In a toy-sized gearbox, this gear takes the motor's drive through a right angle and passes it to the next spur gear. Heights are from the post on which it stands.

- It turns freely on a fixed 2 mm steel pin. The post is 4.4 mm across.
- Motor pinion: 9 teeth, module 0.5, tip radius 2.9 mm, root radius 1.73 mm. Its axis crosses the pin's at 5.6 mm high, and its teeth start 7.9 mm from the pin.
- Reduction from the motor: 32:9.
- Driven gear: 26 teeth, module 0.6, unshifted, 11 mm away, from 4.2 to 5.8 mm high. The reduction there is 2.6.
- Another gear starts at 6.1 mm.
- A shaft beside it leaves 9.1 mm of radius.
- With the wheel held, the motor gives 9 N mm.
- Greased once. Yearly need: 40,000.

Two sets of teeth, a hub and a bore in one small piece point to moulding, and acetal runs well on steel with a single greasing.

The 32 crown teeth stand on a disc 17.6 mm across, which keeps 0.3 mm from the neighbouring shaft. They widen outward, from 1.0 to 1.6 mm at the root, as their spacing grows. The motor pinion meets them over 0.8 mm. Their tips stop 1.85 mm from its axis, 0.12 mm clear of its roots and 0.45 mm below the driven gear.

The mesh pushes the gear down, so a 4.4 mm hub, 1.35 mm long, stands on the post and sets the height. On top is a pinion of 10 teeth. Shifting it by 0.35 module brings the pair to the 11 mm spacing: 0.3 x 36 + 0.21. It carries about 9 N on the 1.6 mm face.

The gear ends at 5.98 mm, leaving 0.12 mm of end play. The bore is 2.1 mm.

The model, in CadQuery:

```python
"""Crown gear. Hub, toothed disc and pinion; the hub's end is at z = 0."""

import math
import cadquery as cq

DRAFT = 1
RUN_PLAY = 0.1
LEAD_IN = 0.3
END_PLAY = 0.12
MODULE = 0.6
PRESSURE_ANGLE = 20
TOOTH_THINNING, ROOT_RADIUS = 0.04, 0.3  # mm, and modules
CROWN_TEETH = 32
CROWN_PINION_TEETH = 10
PINION_SHIFT = 0.35
PIN_D = 2
CROWN_Z, CROWN_TIP_Z = -5.6, -1.85  # the crown's hub stands on its post, where the teeth's thrust keeps it
CROWN_D, CROWN_DISC, CROWN_TOOTH_H = 17.6, 1.2, 1.2
CROWN_TOOTH = ((7.7, 1, 0.4), (8.7, 1.6, 0.22))  # radius, width at the root, width at the tip
CROWN_HUB_L = CROWN_TIP_Z - CROWN_TOOTH_H - CROWN_DISC - CROWN_Z
SECOND_Z = -1.4
SECOND_FACE = 1.6
GEAR_GAP = 0.3
THIRD_Z = SECOND_Z + SECOND_FACE + GEAR_GAP
GEAR_HUB = 4.4


def lean(height, angle=DRAFT):
    """How far a drafted wall moves over its height."""
    return height * math.tan(math.radians(angle))


def polar(radius, angle):
    return radius * math.cos(angle), radius * math.sin(angle)


def bore(diameter, depth):
    """A hole from z = 0 upward, with its lead-in."""
    r = diameter / 2
    return (
        cq.Workplane("XZ")
        .polyline([(0, 0), (r + LEAD_IN, 0), (r, LEAD_IN), (r, depth), (0, depth)])
        .close()
        .revolve(360, (0, 0), (0, 1))
    )


def spur(teeth, width, shift=0, module=MODULE):
    """Involute teeth with rounded roots, the first one on +X."""
    alpha, pitch = math.radians(PRESSURE_ANGLE), module * teeth / 2
    base, root = pitch * math.cos(alpha), pitch - module * (1.25 - shift)
    tip = pitch + module * (1 + shift)
    thickness = module * (math.pi / 2 + 2 * shift * math.tan(alpha)) - TOOTH_THINNING

    def half(r):
        roll = math.acos(min(1, base / r))
        return thickness / 2 / pitch + math.tan(alpha) - alpha - math.tan(roll) + roll

    flank = (root, base, (base + tip) / 2, tip)
    outline, step = cq.Workplane("XY"), 2 * math.pi / teeth
    for k in range(teeth):
        rising = [polar(r, k * step - half(r)) for r in flank]
        falling = [polar(r, k * step + half(r)) for r in reversed(flank)]
        outline = outline.lineTo(*rising[0]) if k else outline.moveTo(*rising[0])
        outline = (
            outline.lineTo(*rising[1])
            .threePointArc(rising[2], rising[3])
            .lineTo(*falling[0])
            .threePointArc(falling[1], falling[2])
            .lineTo(*falling[3])
        )
    return (
        outline.close()
        .extrude(width)
        .edges("|Z")
        .filter(lambda e: math.hypot(e.Center().x, e.Center().y) < root + 0.01)
        .fillet(ROOT_RADIUS * module)
    )


height, face = THIRD_Z - END_PLAY - CROWN_Z, CROWN_HUB_L + CROWN_DISC

sections = [
    cq.Wire.makePolygon(
        [
            cq.Vector(radius, -root / 2, face),
            cq.Vector(radius, root / 2, face),
            cq.Vector(radius, tip / 2, face + CROWN_TOOTH_H),
            cq.Vector(radius, -tip / 2, face + CROWN_TOOTH_H),
        ],
        close=True,
    )
    for radius, root, tip in CROWN_TOOTH
]
tooth = cq.Solid.makeLoft(sections, True)
teeth = cq.Workplane("XY").newObject(
    [
        tooth.rotate(cq.Vector(0, 0, 0), cq.Vector(0, 0, 1), k * 360 / CROWN_TEETH)
        for k in range(CROWN_TEETH)
    ]
)

crown = (
    cq.Workplane("XZ")
    .polyline(
        [
            (0, 0),
            (GEAR_HUB / 2, 0),
            (GEAR_HUB / 2 + lean(CROWN_HUB_L), CROWN_HUB_L),
            (CROWN_D / 2, CROWN_HUB_L),
            (CROWN_D / 2, face),
            (0, face),
        ]
    )
    .close()
    .revolve(360, (0, 0), (0, 1))
    .union(teeth)
    .union(spur(CROWN_PINION_TEETH, height - face, PINION_SHIFT).translate((0, 0, face)))
    .cut(bore(PIN_D + RUN_PLAY, height))
)

result = crown
```
